- Purpose: feel obstacles ahead and to the right of a small robot, and turn a switch lever.
- Datum: rear end of the crimp barrel that holds this part, 40 mm above the floor and 12 mm left of the robot's centre line.
- Barrel: 7.5 mm long, pointing ahead, 15° to the right and 12° up. Behind it is a flat, solderable neck, 2 mm long. The part must not twist in it.
- Lever hinge: leans back 12° from upright, 5 mm left of the datum and 15 mm behind. It trips at 1 N mm and 5°, and stops at 12°.
- A wall pushes with 0.07 N at most; allow friction of 0.4.
- Touch a wall at least 40 mm ahead. Reach at least 75 mm to the right, ending 4 to 15 mm above the floor.
- A wire, 0.6 mm thick, crosses 11 mm right and 25 mm ahead of the datum, 39 mm above the floor. Pass below it.
- Overrun must not bend it for good.
- 300 a year.

It has to turn a lever with a few hundredths of a newton, yet give way after the lever stops. Spring wire of 0.6 mm, in stainless 301, does both. With 0.04 N on 60 mm of free wire it flexes only about 2 mm.

The wire runs straight for 8 mm through the barrel, then dips in a tight 7 mm radius. That takes it about 4 mm below the crossing wire, centre to centre. Three wider arcs, of 55, 35 and 54 mm, carry it forward and round to the right.

It meets a wall 47 mm ahead, on an arm of 50 mm about the hinge. Square to the leaning hinge the contact is 59 mm ahead of it, and friction takes off 0.4 × 59 = 24 mm, so 1 N mm needs about 0.04 N. The tip ends 87 mm to the right and about 7 mm above the floor.

A straight root could turn in the crimp, so it is hooked and lies flat on the neck for solder. Both ends are chamfered by 0.15 mm to blunt them.

CAD program (CadQuery, mm):

```python
"""Left whisker. The origin is the datum; x runs ahead along the barrel, y to the left, and z up, parallel to the leaning lever hinge."""

import math
import cadquery as cq

WHISKER_D, WHISKER_SHANK, WHISKER_BLUNT = 0.6, 8, 0.15
HOOK_R = 1.2
HOOK_L = 1.2
WHISKER_SWEEP = [(52, 70, 35), (11, 59, 54)]  # turn about the wire, angle, radius
WHISKER_BENDS = {1: [(-11, 36, 7), (-111, 39, 55), *WHISKER_SWEEP],  # the left one dips sooner, and passes under the right
                 -1: [(-44, 38, 25), (-84, 12, 119), *WHISKER_SWEEP]}


def sin(degrees):
    return math.sin(math.radians(degrees))


def cos(degrees):
    return math.cos(math.radians(degrees))


HOOK_TIP = cq.Vector(-HOOK_R, 0, -HOOK_R - HOOK_L)
side = 1

hook_start = HOOK_TIP + cq.Vector(0, 0, HOOK_L)
origin, at = cq.Vector(0, 0, 0), cq.Vector(WHISKER_SHANK, 0, 0)
path = [
    cq.Edge.makeLine(HOOK_TIP, hook_start),
    cq.Edge.makeTangentArc(hook_start, cq.Vector(0, 0, 1), origin),
    cq.Edge.makeLine(origin, at),
]
way, toward = cq.Vector(1, 0, 0), cq.Vector(0, 0, -1)
for turn, angle, radius in WHISKER_BENDS[side]:
    toward = toward * cos(side * turn) + way.cross(toward) * sin(side * turn)
    end = at + (way * sin(angle) + toward * (1 - cos(angle))) * radius
    path.append(cq.Edge.makeTangentArc(at, way, end))
    at = end
    way, toward = way * cos(angle) + toward * sin(angle), toward * cos(angle) - way * sin(angle)

whisker = (
    cq.Workplane("XY", origin=HOOK_TIP.toTuple())
    .circle(WHISKER_D / 2)
    .sweep(cq.Wire.assembleEdges(path), transition="transformed")
    .faces("%PLANE").edges().chamfer(WHISKER_BLUNT)
)

result = whisker
```
